This cover closes the top of a mobile robot's base, around its chassis and under its control cabinet. Origin: base centre, at floor level; x lengthwise.
- Chassis: 778 x 464 mm, up to z 303.
- Scanners: 98 mm across, up to z 304, at (390, 235) and (-390, -235). They look out below z 210, which stays open.
- Cabinet: 770 x 457 mm, its floor at z 352. It stands on four 20 mm spigots at (±305, ±203), whose shoulders are at z 346.6 and carry 3 mm rubber rings.
- Cable opening in that floor: x 150 to 210, y ±65, corner radius 15.
- Camera at the +x end, front at x 420: windows 37 x 12 mm at y ±36, z 277.
- A 6 mm cable drops at (-5, -242).
- Steel ribs back the lower edge against knocks.
- Plan limit 1,000 x 650 mm; temperature swing 20 K; 300 a year; scuffed covers are replaced.

One shell nearly 900 mm long, 300 times a year, doesn't repay an injection mould. I vacuum form it from ABS with a 3 mm wall and rout the openings. Its surface is about 1.7 times its plan, so a mean wall of 3 mm takes 5 mm sheet.

The shape has to leave a one-sided tool. The lower band has 1° of draft. Above it the deck rises 39 mm, but a 30 mm cove and an 8 mm edge radius leave only 1 mm upright. The band swells to a 55 mm radius round each scanner, at least 1.4 mm clear inside, and ends at z 214, above the scanners' view. Overall it measures 890 x 580 mm.

The cabinet must not rest on plastic. Its spigots pass through 22 mm holes and end level with the deck, while the rubber rings, squeezed to 2.4 mm, press the cover up against the cabinet floor. Forming leaves the wall uneven, and a deck under 2.4 mm would free the rings. So each shell is gauged at the four holes: a thicker spot is routed back to 3 mm from below, and a thinner one gets a shim under its ring. The 1 mm of play round each spigot takes up growth: 610 mm of ABS moves about 1.1 mm over 20 K.

Camera slots of 54 x 26 mm keep the edges out of view. The cable gets an 8 mm hole.

The model, in FreeCAD:

```python
"""Top cover."""

import FreeCAD as App
import Part
from FreeCAD import Vector
from math import asin, cos, degrees, radians, sin, tan

BAND_X, BAND_Y, BAND_CORNER, BAND_BOTTOM, BAND_TOP, BAND_EDGE, BAND_DRAFT = 426, 270, 52, 214, 313, 8, 1
SCANNER_X, SCANNER_Y, BULGE_R, BULGE_FROM_X, BULGE_FROM_Y = 390, 235, 55, 154, -5
CORE_X, CORE_Y, DECK_Z, DECK_CORNER, DECK_COVE, SKIN = 385, 228, 352, 11, 30, 3
CAMERA_Z = 277
CAMERA_SLOT = (54, 26)
CAMERA_SLOT_Y = 39
CASTER_X = 305
CASTER_Y = 203
PENDANT_X = -5
LEAD_Y = -242
X, Y, Z = Vector(1, 0, 0), Vector(0, 1, 0), Vector(0, 0, 1)


def polar(r, angle):
    return Vector(r * cos(radians(angle)), r * sin(radians(angle)), 0)


def corners(x, y):
    return [(x, y), (-x, y), (-x, -y), (x, -y)]


def block(x0, x1, y0, y1, z0, z1, r):
    """A rectangle with corner radius r, extruded from z0 to z1."""
    box = Part.makeBox(x1 - x0, y1 - y0, z1 - z0, Vector(x0, y0, z0))
    upright = [e for e in box.Edges if e.BoundBox.XLength < 0.01 and e.BoundBox.YLength < 0.01]
    return box.makeFillet(r, upright)


def slot(x, y, z, size, depth):
    """A slot lying along y, extruded along x."""
    r = size[1] / 2
    h = size[0] / 2 - r
    a, b = Vector(x, y - h, z - r), Vector(x, y + h, z - r)
    c, d = Vector(x, y + h, z + r), Vector(x, y - h, z + r)
    wire = Part.Wire([
        Part.LineSegment(a, b).toShape(),
        Part.Arc(b, Vector(x, y + h + r, z), c).toShape(),
        Part.LineSegment(c, d).toShape(),
        Part.Arc(d, Vector(x, y - h - r, z), a).toShape(),
    ])
    return Part.Face(wire).extrude(X * depth)


def arc_middle(a, b, tangent):
    """The middle of the arc from a to b that leaves a along the unit tangent."""
    chord = b - a
    way = tangent + chord * (1 / chord.Length)
    return a + way * (chord.Length / way.dot(way))


def edges_at(shape, z):
    return [e for e in shape.Edges if abs(e.CenterOfMass.z - z) < 0.01]


def bulge(length, rise):
    """The angle at which a hollow arc, leaving a side so far before the scanner, meets the round corner."""
    radius = (length ** 2 + rise ** 2 - BULGE_R ** 2) / (2 * (BULGE_R - rise))
    return degrees(asin(length / (radius + BULGE_R)))


def band_plan(inset, z):
    """The cover's outline: it swells round the two scanners."""
    x, y, scanner = BAND_X - inset, BAND_Y - inset, Vector(SCANNER_X, SCANNER_Y, 0)
    enter = scanner + polar(BULGE_R - inset, -bulge(SCANNER_Y - BULGE_FROM_Y, BAND_X - SCANNER_X))
    leave = scanner + polar(BULGE_R - inset, 90 + bulge(SCANNER_X - BULGE_FROM_X, BAND_Y - SCANNER_Y))
    top = scanner + polar(BULGE_R - inset, 45)
    a, b = Vector(BAND_X - BAND_CORNER, -y, 0), Vector(x, BAND_CORNER - BAND_Y, 0)
    start, side, end = Vector(-BULGE_FROM_X, -y, 0), Vector(x, BULGE_FROM_Y, 0), Vector(BULGE_FROM_X, y, 0)
    edges = []
    for s in (1, -1):
        edges += [
            Part.LineSegment(start * s, a * s).toShape(),
            Part.Arc(a * s, arc_middle(a, b, X) * s, b * s).toShape(),
            Part.LineSegment(b * s, side * s).toShape(),
            Part.Arc(side * s, arc_middle(side, enter, Y) * s, enter * s).toShape(),
            Part.Arc(enter * s, top * s, leave * s).toShape(),
            Part.Arc(leave * s, arc_middle(end, leave, X) * s, end * s).toShape(),
        ]
    wire = Part.Wire(edges)
    wire.translate(Z * z)
    return wire


def cover_body(inset=0, below=0):
    shelf_z, deck_z = BAND_TOP - inset, DECK_Z - inset
    x, y = CORE_X - inset, CORE_Y - inset
    slope = tan(radians(BAND_DRAFT))
    body = Part.makeLoft([
        band_plan(inset - below * slope, BAND_BOTTOM - below),
        band_plan(inset + (shelf_z - BAND_BOTTOM) * slope, shelf_z),
    ], True, True)
    body = body.makeFillet(BAND_EDGE - inset, edges_at(body, shelf_z))
    body = body.fuse(block(-x, x, -y, y, shelf_z, deck_z, DECK_CORNER - inset)).removeSplitter()
    foot = [e for e in edges_at(body, shelf_z)
            if abs(e.CenterOfMass.x) < x + 1 and abs(e.CenterOfMass.y) < y + 1]
    body = body.makeFillet(DECK_COVE + inset, foot)
    return body.makeFillet(BAND_EDGE - inset, edges_at(body, deck_z))


DECK_OPENING = (150, 210, -65, 65)
DECK_OPENING_R = 15
POST_SPIGOT = 20


def cover_camera_slots():
    return [(s * CAMERA_SLOT_Y, CAMERA_Z) for s in (1, -1)]


LEAD_HOLE = 8  # the 6 mm cable is threaded before its plug is wired

body, room = cover_body(), cover_body(SKIN, 1)
part = body.cut(room)
for y, z in cover_camera_slots():
    part = part.cut(slot(BAND_X - 10, y, z, CAMERA_SLOT, 20))
for x, y in corners(CASTER_X, CASTER_Y):
    part = part.cut(Part.makeCylinder((POST_SPIGOT + 2) / 2, 5, Vector(x, y, DECK_Z - 5)))
part = part.cut(block(*DECK_OPENING, DECK_Z - 5, DECK_Z, DECK_OPENING_R))
part = part.cut(Part.makeCylinder(LEAD_HOLE / 2, 40, Vector(PENDANT_X, LEAD_Y, BAND_TOP - 10)))

result = part
Part.show(result)
```
